- A short brace in the corner of a flat floor frame. It stops a side arm from folding against the main bar when somebody pushes a truck into it.
- Datum: the inside corner where the arm's rear face meets the bar's side face. The two faces are square to each other.
- The arm is a 30 mm square tube, 540 long from the corner. The bar is 40 mm square and runs on for more than 1,400 from the corner. Both have their mid-height 20 above the floor.
- Worst load: 1 kN on the arm's free end, level and square to the arm, toward the brace.
- Nothing else stands in the corner.
- Dry indoor floor, regular sweeping.
- Needed: 200 a year.

The brace works in plain compression, so a piece of 30 x 30 x 2 hollow section in S235 is enough. It matches the arm in height, and their faces lie level.

It meets the arm 230 from the corner and rises at 30 degrees to the arm. Taking moments about the corner, 1 kN x 540 / 230 = 2.35 kN must come through it square to the arm, which is 2.35 / sin 30° = 4.7 kN along the tube. On about 214 mm² that is 22 MPa, so the wall is set by welding rather than by strength.

Each end is mitred to lie flat on its neighbour: 60 degrees off square at the arm, 30 at the bar. At the bar, full contact leaves no gap for the weld to bridge. At the arm only the brace's two upright walls touch. Its top and bottom walls stand over the arm's edges, which are rounded to a radius of 4, so the gap there grows from 0.5 at the wall's inside to 4 at its outside. The weld must fill this groove, as is usual between tubes of the same width. The longest edge is 300. Both cuts are made on the saw.

CAD program (OpenSCAD, mm):

```openscad
// Floor diagonal.

$fn = 96;

floor_strut = [30, 30, 2];
diagonal_run = 230;
diagonal_angle = 30;
diagonal_l = diagonal_run / cos(diagonal_angle);

module rounded_rectangle(w, h, r) {
    offset(r = r)
        square([w - 2 * r, h - 2 * r], center = true);
}

// EN 10219 hollow section: width, height, wall.
module box_section(size) {
    w = size[0];
    h = size[1];
    wall = size[2];
    difference() {
        rounded_rectangle(w, h, 2 * wall);
        rounded_rectangle(w - 2 * wall, h - 2 * wall, wall);
    }
}

// Mitred to the arm at its origin, and to the bar at its other end.
// The origin lies on the arm's rear face at mid-height, 230 from the corner;
// x runs along the brace, and the corner lies toward -y.
module floor_diagonal() {
    w = floor_strut[0];
    h = floor_strut[1];
    arm_slope = 1 / tan(diagonal_angle);
    bar_slope = tan(diagonal_angle);

    intersection() {
        translate([-2 * w, 0, 0])
            rotate([90, 0, 90])
                linear_extrude(height = diagonal_l + 4 * w)
                    box_section(floor_strut);

        // plan between the two mitres, wider and taller than the strut
        linear_extrude(height = 2 * h, center = true)
            polygon([
                [w * arm_slope, -w],
                [diagonal_l - w * bar_slope, -w],
                [diagonal_l + w * bar_slope, w],
                [-w * arm_slope, w]
            ]);
    }
}

floor_diagonal();
```
